- Backbone of a leg support that is clamped on a pedal. It runs under the foot and up behind the calf.
- Datum: the inside corner at the heel. The calf leans 12° back from square to the sole.
- Pedal: its spindle is 97 mm forward of the datum. The bar lies on its top, which is flat for 21 mm of the pedal's 38 mm width.
- Clamp spacers stand under the bar, 33 mm before and behind the spindle.
- Sole plate: M4 screws from below at 105 and 161 mm forward. The plate reaches 197 mm. Two foot straps pass between it and the bar, their middles 118 and 174 mm forward.
- Calf plate: M4 screws from behind at 56, 162 and 268 mm up. A calf band sits at 234 mm.
- Load: 500 N down through the ankle, 45 mm behind the spindle. The pedal turns freely, so the calf takes the moment.
- Worn beside a moving crank, indoors; 6,000 a year.

Because the pedal is free to turn, the ankle's offset becomes bending in the heel: 500 × 45 = 22.5 N m. A strip 35 × 4 mm has a section modulus of 93 mm³ and sees 241 MPa. S235 would yield, so the bar is S355.

It is one laser-cut strip with a single bend, so there is no joint in the heel. The inside radius is 22 mm, which suits a heel and strains the steel little. The sole runs 197 mm forward to carry the whole plate, and the upright rises 289 mm, 21 mm past the top screw.

The front face of the upright stays flat for the calf plate. Its three screws pass through 4.5 mm holes. The two sole holes are countersunk from below, because the first lies only 8 mm from the spindle, over the pedal, where a raised head would lift the bar. All corners are rounded to 4 mm, as they pass close to the leg.

The model, in FreeCAD:

```python
"""Boot bar. One strip: the sole, the heel and the upright behind the calf.
The origin is on the pedal's spindle, y forward and z up; the datum at the heel lies at y = -97, z = 16.7."""

import math
import FreeCAD as App
import Part
from FreeCAD import Vector

PEDAL_HEIGHT = 25.4
BAR, BAR_WIDTH, HEEL_Y, HEEL_R, BOOT_LEAN, BAR_UP, BAR_SOLE = 4, 35, -97, 22, 12, 289, 197
HEEL_Z = PEDAL_HEIGHT / 2 + BAR
BAR_SCREWS = (56, 162, 268)
BAR_CORNER = 4
FOOT_STRAPS = (118, 174)
STRAP_SCREW = 13  # behind the middle of a foot strap


def polar(radius, angle):
    return radius * math.cos(math.radians(angle)), radius * math.sin(math.radians(angle))


def slope(angle):
    return math.tan(math.radians(angle))


def bore(d, start, end):
    axis = Vector(*end) - Vector(*start)
    return Part.makeCylinder(d / 2, axis.Length, Vector(*start), axis)


UPRIGHT = App.Placement(Vector(0, HEEL_Y, HEEL_Z), App.Rotation(Vector(1, 0, 0), BOOT_LEAN))  # z up the bar's inner face
MITRE = (90 + BOOT_LEAN) / 2
SOLE_SCREWS = [z - STRAP_SCREW for z in FOOT_STRAPS]

side, toe = -BAR_WIDTH / 2, HEEL_Y + BAR_SOLE
bend = Vector(side, HEEL_Y + HEEL_R / slope(MITRE), HEEL_Z + HEEL_R)  # centre of both heel radii


def heel_arc(radius):
    """The bend's points from the upright to the sole."""
    return [bend + Vector(0, *polar(radius, a)) for a in (180 + BOOT_LEAN, 270 - MITRE + BOOT_LEAN, 270)]


inner, outer = heel_arc(HEEL_R), heel_arc(HEEL_R + BAR)
inner_top = UPRIGHT.multVec(Vector(side, 0, BAR_UP))
outer_top = UPRIGHT.multVec(Vector(side, -BAR, BAR_UP))
inner_toe = Vector(side, toe, HEEL_Z)
outer_toe = Vector(side, toe, HEEL_Z - BAR)

profile = Part.Wire([
    Part.LineSegment(inner_top, inner[0]).toShape(),
    Part.Arc(*inner).toShape(),
    Part.LineSegment(inner[2], inner_toe).toShape(),
    Part.LineSegment(inner_toe, outer_toe).toShape(),
    Part.LineSegment(outer_toe, outer[2]).toShape(),
    Part.Arc(*outer[::-1]).toShape(),
    Part.LineSegment(outer[0], outer_top).toShape(),
    Part.LineSegment(outer_top, inner_top).toShape(),
])
bar = Part.Face(profile).extrude(Vector(BAR_WIDTH, 0, 0))
bar = bar.makeFillet(BAR_CORNER, [e for e in bar.Edges if abs(e.Length - BAR) < 0.01])

for z in BAR_SCREWS:
    bar = bar.cut(bore(4.5, (0, 1, z), (0, -2 * BAR, z)).transformed(UPRIGHT.toMatrix()))
for z in SOLE_SCREWS:  # ISO 10642 M4
    y = HEEL_Y + z
    bar = bar.cut(bore(4.5, (0, y, HEEL_Z - BAR - 1), (0, y, HEEL_Z + 1)))
    bar = bar.cut(Part.makeCone(9 / 2, 4.5 / 2, (9 - 4.5) / 2, Vector(0, y, HEEL_Z - BAR)))

result = bar
Part.show(result)
```
